A 500 ml infusion bag hangs by a 12 mm eye from this part, over a pharmacy machine in a laminar flow hood. The part is held in a clamp with a vertical through bore of 5.1 mm, 21 mm long, where a set screw grips it from the side; from the bore's axis at the clamp's top, the bag must hang 74 mm forward and 86 mm up, and the hood's ceiling is 190 mm up. Allow 20 N for the full bag with a tug on its line. Staff hang and lift off bags with one gloved hand, a knock mustn't drop one, everything is wiped with alcohol, and 80 pieces are needed a year.

The bore takes a 5 mm rod, so one bent piece of 304 wire can be post, arm and hook at once. It has no joints that hold dirt, and a bender needs no special tool for it.

The wire rises straight from the clamp, turns forward and ends in a V that dips at 40°. The eye finds the bottom of the V by itself and must climb about 15 mm to come off, yet a hand can slide it out along the slope. All bends have a 6.5 mm radius, so one bending pin makes them. The straight leg runs 11 mm past the clamp's lower end, so the set screw bears on full wire.

The clamp's top sees 20 N × 74 mm = 1,480 N mm. On 12.3 mm³ that is 121 MPa, below the yield of soft 304. The hook dips about 2.4 mm under that load. Both ends of the wire are rounded to a 1 mm radius: the free end faces the hand that hangs the bag, and the sharp edge of a square cut could tear a glove or the bag. The part is passivated after bending and rounding.

The part in OpenSCAD (millimetres):

```openscad
// Bag hook, drawn in its place on the machine: the bore's axis meets the clamp's top at (0, 284, 760), and forward is -Y.

$fn = 96;

RACK_Y = 300;
CLAMP_HOLE_Y = -16;
STEM_D = 5;
WIRE_R = 6.5;
END_R = 1;  // both ends, so that they can't tear a glove or the bag
PIN_Y = RACK_Y + CLAMP_HOLE_Y;
HOOK_Z = [728, 862];
HOOK_Y = 210;
HOOK_DIP = 18;
HOOK_ANGLE = 40;

// Corners of the wire's centre line as [y, z], and the heading of each leg
HOOK = [
    [PIN_Y, HOOK_Z[0]],
    [PIN_Y, HOOK_Z[1]],
    [HOOK_Y + HOOK_DIP / tan(HOOK_ANGLE), HOOK_Z[1]],
    [HOOK_Y, HOOK_Z[1] - HOOK_DIP],
    [HOOK_Y - HOOK_DIP / tan(HOOK_ANGLE), HOOK_Z[1]]
];
HEADINGS = [90, 180, 180 + HOOK_ANGLE, 180 - HOOK_ANGLE];

function along(a) = [cos(a), sin(a)];
function across(a) = [-sin(a), cos(a)];

// A section of the wire is [centre, heading, radius]
function bend(corner, a0, a1) =
    let (
        turn = a1 - a0,
        side = sign(turn) * WIRE_R,
        centre = corner - WIRE_R * tan(abs(turn) / 2) * along(a0) + side * across(a0),
        steps = ceil(abs(turn) / 360 * $fn)
    )
    [for (i = [0 : steps])
        let (a = a0 + turn * i / steps)
        [centre - side * across(a), a, STEM_D / 2]];

// Rounded end; inward is 1 at the start of the wire and -1 at its finish
function end_section(p, a, inward, b) =
    [p + inward * END_R * (1 - cos(b)) * along(a), a, STEM_D / 2 - END_R + END_R * sin(b)];

module wire(sections) {
    n = $fn;
    last = len(sections) - 1;
    points = [
        for (s = sections, j = [0 : n - 1])
            let (t = 360 * j / n, p = s[0] + s[2] * cos(t) * across(s[1]))
            [s[2] * sin(t), p[0], p[1]]
    ];
    faces = [
        [for (j = [0 : n - 1]) j],
        for (i = [0 : last - 1], j = [0 : n - 1])
            let (k = (j + 1) % n)
            [i * n + j, (i + 1) * n + j, (i + 1) * n + k, i * n + k],
        [for (j = [n - 1 : -1 : 0]) last * n + j]
    ];
    polyhedron(points, faces, convexity = 4);
}

end_steps = $fn / 4;

wire([
    for (i = [0 : end_steps])
        end_section(HOOK[0], HEADINGS[0], 1, 90 * i / end_steps),
    for (i = [1 : 3])
        each bend(HOOK[i], HEADINGS[i - 1], HEADINGS[i]),
    for (i = [end_steps : -1 : 0])
        end_section(HOOK[4], HEADINGS[3], -1, 90 * i / end_steps)
]);
```
